This closes a drone's battery and forms the aircraft's tail; 50,000 a year, outdoors. Take y aft from its joint with the battery case, whose mouth is 39 × 22.8 mm with 1.2 walls, z from its middle. A circuit board, outer face at y 2.4, sits on 1.8 mm pegs at x ±13.5, z 4.8 and must stay there. It has four lamps at z -1.5, 3.6 apart, and a switch under a 5 mm button at z 4.3, whose 6.6 mm flange ends at y 6.4 and tip at y 13. A chance touch mustn't press it. The case's latch, 13 wide at the joint and 11.8 where it meets the tail, passes out between z 11.6 and 15.3. The body's tail is an arch 64 wide at z -17 and 34 high; it rakes from y 1 there to y 13 at z 7. A finger pulls the pack out from below with up to 20 N.

One ABS moulding does the three jobs. A hollow neck continues the case and is welded to it; six ribs inside stand out as tongues that locate the two. Around it, a 1.4 mm plate follows the tail's rake and fills the arch with 0.3 mm to spare.

Two 4 mm bosses reach in to the board and go over its pegs, so closing the cap traps the board. A third boss guides the button. Outside, a ring 9.4 across stands 0.5 mm beyond the button's end, so a flat surface doesn't press it. Four 1.6 mm holes show the lamps, and a window lets the latch out.

The pull tab hangs 11.6 mm below the plate's foot, 18 wide and 2 thick, with a lip for the fingertip. Pulled with 20 N, its root takes about 0.21 N m. Three ribs, 3 mm deep behind it, keep the stress near 10 MPa, a quarter of what ABS yields at.

CAD program (CadQuery, mm):

```python
"""Battery cap. The tail of the aircraft: it closes the arch of the body's tail, here called the collar.
The origin is the aircraft's: the brief's datum lies at y 57, z 44."""

import math
import cadquery as cq

WALL = 1.4
THIN_WALL = 1.2
RIB = 1.1
DRAFT = 1
PLAY = 0.2
PILOT_DEPTH = 5.6
BOSS_D = 4
LUG_Z = 21
SEAM_Z = 27
SEAM_PLAN = (35.5, -72.5, 58, 16, 8)
COLLAR_HALF = 33.5
COLLAR_TOP = 62.2
COLLAR_R = 14
COLLAR_LEAN = 3
TAIL_Y, TAIL_KNEE, TAIL_R = 70, 51, 20
PACK_Y, PACK_Z, PACK_FRONT, PACK_DRAFT, PACK_R = (-25, 57), 44, (37.4, 21.2), 0.55, 2.5
LATCH_W = 13
LATCH_Y = (44, 47.5, 79)
LATCH_Z = 56.6
LATCH_T = 2.4
CATCH_Y = 67
OVERTRAVEL = 0.6
BARB_Y = CATCH_Y - OVERTRAVEL
CAP_FOOT = SEAM_Z + 0.6
PULL_W, PULL_Y, PULL_Z, PULL_LIP, PULL_RIBS = 18, (58.4, 60.4), 16, 1.2, (-7, 0, 7)
PACK_BOARD, PACK_BOARD_Y, PACK_PEGS, PEG_D = (34, 17, 1), 58.4, (13.5, 48.8), 1.8
BUTTON_D, BUTTON_Z, BUTTON_FLANGE, GAUGE_Z, GAUGE_PITCH = 5, 48.3, 1.2, 42.5, 3.6
GUARD_D = 9.4
GUARD_Y = 70.5
SWITCH_H = 2.5
BUTTON_PLAY = 0.3


def slope(degrees):
    return math.tan(math.radians(degrees))


def both(*spots):
    """Each spot and its mirror image across x = 0."""
    return [(side * x, y) for x, y in spots for side in (1, -1)]


def block(x, y, z):
    """A block between two values on each axis."""
    size = [abs(b - a) for a, b in (x, y, z)]
    return cq.Workplane("XY").box(*size).translate(tuple(sum(span) / 2 for span in (x, y, z)))


def rectangle(wide, long, r=0):
    sketch = cq.Sketch().rect(wide, long)
    return sketch.vertices().fillet(r).reset() if r else sketch


def arch(inset=0, foot=SEAM_Z):
    """The collar's section."""
    half = lambda z: COLLAR_HALF - inset - (z - SEAM_Z) * slope(COLLAR_LEAN)
    top = COLLAR_TOP - inset
    points = [(-half(foot), foot), (half(foot), foot), (half(top), top), (-half(top), top), (-half(foot), foot)]
    return cq.Sketch().polygon(points).vertices(">Y").fillet(COLLAR_R - min(inset, 2 * WALL)).reset()


def behind_tail(ahead=0):
    """All that lies behind the overhanging tail."""
    rake, y, top = (TAIL_Y - SEAM_PLAN[2]) / (TAIL_KNEE - SEAM_Z), TAIL_Y - ahead, 90
    knee = TAIL_KNEE + ahead / 4
    start = (y - (knee - LUG_Z) * rake, LUG_Z)
    side = (
        cq.Sketch()
        .polygon([start, (110, LUG_Z), (110, top), (y + (top - knee) * slope(3), top), (y, knee), start])
        .vertices(cq.selectors.NearestToPointSelector((y, knee, 0)))
        .fillet(TAIL_R - ahead)
        .reset()
    )
    return cq.Workplane("YZ").placeSketch(side).extrude(COLLAR_HALF + 1, both=True)


def pack_size(y):
    """Width and height of the battery case at y."""
    return [size + 2 * (y - PACK_Y[0]) * slope(PACK_DRAFT) for size in PACK_FRONT]


def loft_y(first, last, y0, y1, z=0):
    """Lofts between two sketches in (x, z), at y0 and y1."""
    return (
        cq.Workplane("XZ", origin=(0, y0, z))
        .placeSketch(first, last.moved(cq.Location(cq.Vector(0, 0, y0 - y1))))
        .loft()
    )


def stud_y(spots, d, y0, y1, taper=DRAFT):
    """A boss or hole along y at each (x, z), d across at y0, narrowing toward y1."""
    high, along = abs(y1 - y0), cq.Vector(0, y1 - y0, 0)
    studs = []
    for x, z in spots:
        foot = cq.Vector(x, y0, z)
        if taper:
            studs.append(cq.Solid.makeCone(d / 2, d / 2 - high * slope(taper), high, foot, along))
        else:
            studs.append(cq.Solid.makeCylinder(d / 2, high, foot, along))
    return cq.Workplane(obj=cq.Compound.makeCompound(studs))


def rib_y(spots, wide, long, y0, y1, r=0, taper=DRAFT):
    """A rectangular rib from y0 to y1 at each (x, z); it narrows on the way by the taper."""
    lean = abs(y1 - y0) * slope(taper)
    end = rectangle(wide - 2 * lean, long - 2 * lean, r - lean if r else 0)
    rib = loft_y(rectangle(wide, long, r), end, y0, y1).val()
    return cq.Workplane(
        obj=cq.Compound.makeCompound([rib.moved(cq.Location(cq.Vector(x, 0, z))) for x, z in spots])
    )


SWITCH_Y = PACK_BOARD_Y + PACK_BOARD[2] + SWITCH_H
BUTTON_Y = SWITCH_Y + BUTTON_PLAY
GAUGE_X = [(k - 1.5) * GAUGE_PITCH for k in range(4)]
LATCH_WINDOW = ((-LATCH_W / 2, LATCH_W / 2), (BARB_Y, LATCH_Y[2]), (LATCH_Z - 1.05, LATCH_Z + LATCH_T + 0.3))


def pull_tab():
    """Hangs from the cap's foot: a finger hooks it while the thumb presses the latch."""
    (front, back), top = PULL_Y, SEAM_Z + 12
    side = [(front - 2, PULL_Z - 1), (back - 0.5, PULL_Z - 1), (back + 4, PULL_Z + 9), (back + 4, top + 1.6), (front - 2, CAP_FOOT - 2.4)]
    return (
        rib_y([(0, (PULL_Z + top) / 2)], PULL_W, top - PULL_Z, front, back, r=2)
        .union(rib_y([(x, (PULL_Z + top) / 2 + 1) for x in PULL_RIBS], THIN_WALL, top - PULL_Z - 2, back, back + 3))
        .union(rib_y([(0, PULL_Z + PULL_LIP / 2 + 0.2)], PULL_W - 4, PULL_LIP, front, front - PULL_LIP))
        .union(block((-PULL_W / 2, PULL_W / 2), (front - 1, front), (CAP_FOOT, CAP_FOOT + 1)))
        .intersect(cq.Workplane("YZ").polyline(side).close().extrude(PULL_W, both=True))
    )


joint, face, pegs = PACK_Y[1], PACK_BOARD_Y + PACK_BOARD[2], both(PACK_PEGS)

# stands round the button, against a chance touch
guard = stud_y([(0, BUTTON_Z)], GUARD_D, GUARD_Y, face, taper=-DRAFT).intersect(behind_tail(WALL / 2))

plate = (
    cq.Workplane("XZ", origin=(0, joint - 5, 0))
    .placeSketch(arch(WALL + 0.3, CAP_FOOT))
    .extrude(-25)
    .intersect(behind_tail(WALL))
)

wide, high = pack_size(joint)
outer = loft_y(rectangle(wide, high, PACK_R), rectangle(*pack_size(TAIL_Y + 2), PACK_R), joint, TAIL_Y + 2, PACK_Z)
inner = loft_y(
    rectangle(wide - 2 * THIN_WALL, high - 2 * THIN_WALL, PACK_R - THIN_WALL),
    rectangle(wide - 2 * THIN_WALL - 0.3, high - 2 * THIN_WALL - 0.3, PACK_R - THIN_WALL),
    joint,
    TAIL_Y + 2,
    PACK_Z,
)
cap = outer.cut(inner)

# six ribs stand out as tongues that locate it in the case
for inset, deep, end, taper in ((0.3, 1.6, TAIL_Y + 2, -0.6), (0.55, 1, joint - 0.9, 0)):
    x, z = (size / 2 - THIN_WALL - inset for size in (wide, high))
    cap = cap.union(rib_y(both((8, PACK_Z + z), (8, PACK_Z - z)), RIB, deep, joint, end, taper=taper))
    cap = cap.union(rib_y(both((x, PACK_Z)), deep, RIB, joint, end, taper=taper))

cap = (
    cap.union(stud_y(pegs, BOSS_D, face, TAIL_Y + 2, taper=-0.9))
    .union(stud_y([(0, BUTTON_Z)], BUTTON_D + 2.6, BUTTON_Y + BUTTON_FLANGE, TAIL_Y + 2, taper=-0.6))
    .union(plate)
    .cut(behind_tail())
    .union(guard)
    .union(pull_tab())
    .cut(stud_y(pegs, PEG_D + 2 * PLAY, face, face + PILOT_DEPTH, 0.9))
    .cut(stud_y([(0, BUTTON_Z)], GUARD_D - 1.2, GUARD_Y, GUARD_Y - 1.5, 45))
    .cut(stud_y([(0, BUTTON_Z)], BUTTON_D + 0.3, SWITCH_Y, TAIL_Y + 2, -0.6))
    .cut(stud_y([(x, GAUGE_Z) for x in GAUGE_X], 1.6, face, TAIL_Y, 0))
    .cut(block(*LATCH_WINDOW))
)

result = cap
```
